Roof and face of the nitrogen-purged electrical chamber over a solvent bench; 40 a year. Leaks weaken the purge.

Heights are from the floor, depths from the bench's foremost plane, x from its middle. Side plates stand 1,393 mm apart. The face is 535 mm back, 1,280 to 1,549 mm high; the roof runs back to 965 mm, over an exhaust plenum too. The chamber's floor starts 545 mm back, underside at 1,281.5 mm.

- **Access:** a 1,250 mm long lamp enters from the front. A 1,294 × 195 mm panel, centred at 1,406.5 mm, closes on 8 mm wide sponge. Its keepers' M4 screws: x = 401 and 433, heights 1,301 and 1,512 mm.
- **Shield:** three hinges, x = 0 and ±629, M4 threads 35 mm either side, height 1,293 mm. Leaves reach up to 1,300 mm; each slips at 3.4 N·m.
- **Exhaust box:** throat 446 × 80 mm, centred 912 mm back. M5 studs: x = 0, ±120, ±240 at 835 mm; ±240 at 953 mm; screen, ±235 at 912 mm.
- **Nitrogen:** 4.5 mm bores, x = ±570, 690 mm back.

A purged chamber should have few seams, so roof, face and lower return are one 1.5 mm sheet of 304 with two bends. It is laser cut, bent, welded to its neighbours and passivated.

The return runs 25 mm back under the chamber's floor, which laps it by 15 mm and gives a long, simple seam. It also stiffens the face where the shield pulls. As the shield is raised, a hinge slipping at 3.4 N·m pries on its upper edge, 7 mm above two screws, so each screw pulls 3.4 / 0.007 / 2 = 243 N, close above the bend.

The hatch is 1,270 × 171 mm. The lamp enters with 10 mm to spare at each end, and the panel still laps 12 mm all round, enough for the sponge.

The keepers' 5.4 mm holes take pressed-in nuts, since 1.5 mm of sheet holds only two M4 threads. Nine 5 mm holes in the roof take pressed-in studs, which fill them. The hinges have plain 4.5 mm holes for screws from inside. The upper front bend has an 8 mm inside radius.

CAD program (FreeCAD, mm):

```python
"""Head. x counts from the bench's middle, y back from the face's outer side (535 mm back), z up from the return's underside (1,280 mm high)."""

import math

import FreeCAD as App
import Part
from FreeCAD import Vector

WIDTH, DEPTH, HEIGHT = 1397, 965, 1549
SHEET = 1.5
PLATE = 2
BEND_R = 2
NOSE_R = 8
FLANGE = 25
HEAD_Z = 1280
HEAD_Y = 535
INNER = WIDTH - 2 * PLATE
CLEAR = {4: 4.5, 5: 5.5, 6: 6.6, 12: 12.5, 16: 16.5, 22: 22.5, 63: 63.5}
CLINCH_HOLE = 5.4
PANEL = (1294, 195)
PANEL_Z = 1406.5
PANEL_LAP = 12
HATCH = (PANEL[0] - 2 * PANEL_LAP, PANEL[1] - 2 * PANEL_LAP)
KEEPER_X = 417
NOTCH = 2
KEEPER_HOLES = [(-16, 10), (16, 10)]
HINGE_R = 6
HINGE_XS = (-629, 0, 629)
HINGE_HOLES = [(-35, 19), (35, 19)]
HINGE_Z = HEAD_Z - HINGE_R
SHIELD_HOLES = [(x + u, v) for x in HINGE_XS for u, v in HINGE_HOLES]
STUB_BORE = 4.5
PURGE_IN, PURGE_OUT = (570, 690), (-570, 690)  # on the roof
THROAT = (446, 80)
THROAT_Y = 912
SCREEN_HOLES = [(-235, 0), (235, 0)]
SEAT_HOLES = [(120 * i, -77) for i in range(-2, 3)] + [(-240, 41), (240, 41)]

height = HEIGHT - HEAD_Z
depth = DEPTH - HEAD_Y


def skin(d):
    """Edges of the bent sheet's section, at a depth d below its outer face."""
    nose, bend = NOSE_R + SHEET, BEND_R + SHEET  # outer radii
    nose_mid = nose - (nose - d) * math.sqrt(0.5)
    bend_mid = bend - (bend - d) * math.sqrt(0.5)
    x = -INNER / 2
    roof_end = Vector(x, depth, height - d)
    nose_top = Vector(x, nose, height - d)
    nose_low = Vector(x, d, height - nose)
    bend_top = Vector(x, d, bend)
    bend_low = Vector(x, bend, d)
    flange_end = Vector(x, FLANGE, d)
    return [
        Part.LineSegment(roof_end, nose_top).toShape(),
        Part.Arc(nose_top, Vector(x, nose_mid, height - nose_mid), nose_low).toShape(),
        Part.LineSegment(nose_low, bend_top).toShape(),
        Part.Arc(bend_top, Vector(x, bend_mid, bend_mid), bend_low).toShape(),
        Part.LineSegment(bend_low, flange_end).toShape(),
    ]


def window(box, radius):
    """A sheet-thick box with its corners rounded."""
    return box.makeFillet(radius, [e for e in box.Edges if abs(e.Length - SHEET) < 1e-6])


def front_hole(x, z, diameter):
    return Part.makeCylinder(diameter / 2, SHEET, Vector(x, 0, z - HEAD_Z), Vector(0, 1, 0))


def roof_hole(x, y, diameter):
    return Part.makeCylinder(diameter / 2, SHEET, Vector(x, y - HEAD_Y, height - SHEET))


# bent sheet
flange_edge = Part.LineSegment(Vector(-INNER / 2, FLANGE, 0), Vector(-INNER / 2, FLANGE, SHEET)).toShape()
roof_edge = Part.LineSegment(Vector(-INNER / 2, depth, height - SHEET), Vector(-INNER / 2, depth, height)).toShape()
section = Part.Wire(skin(0) + [flange_edge] + skin(SHEET)[::-1] + [roof_edge])
sheet = Part.Face(section).extrude(Vector(INNER, 0, 0))

# front
hatch = Part.makeBox(HATCH[0], SHEET, HATCH[1],
                     Vector(-HATCH[0] / 2, 0, PANEL_Z - HEAD_Z - HATCH[1] / 2))
cuts = [window(hatch, 1)]
cuts += [front_hole(x, HINGE_Z + z, CLEAR[4]) for x, z in SHIELD_HOLES]
for side in (1, -1):
    for x, z in KEEPER_HOLES:
        cuts.append(front_hole(KEEPER_X + side * x, PANEL_Z + side * (PANEL[1] / 2 - NOTCH + z), CLINCH_HOLE))

# roof
throat = Part.makeBox(THROAT[0], THROAT[1], SHEET,
                      Vector(-THROAT[0] / 2, THROAT_Y - HEAD_Y - THROAT[1] / 2, height - SHEET))
cuts.append(window(throat, BEND_R))
cuts += [roof_hole(x, THROAT_Y + y, 5) for x, y in SEAT_HOLES + SCREEN_HOLES]
cuts += [roof_hole(x, y, STUB_BORE) for x, y in (PURGE_IN, PURGE_OUT)]

result = sheet.cut(cuts)
Part.show(result)
```
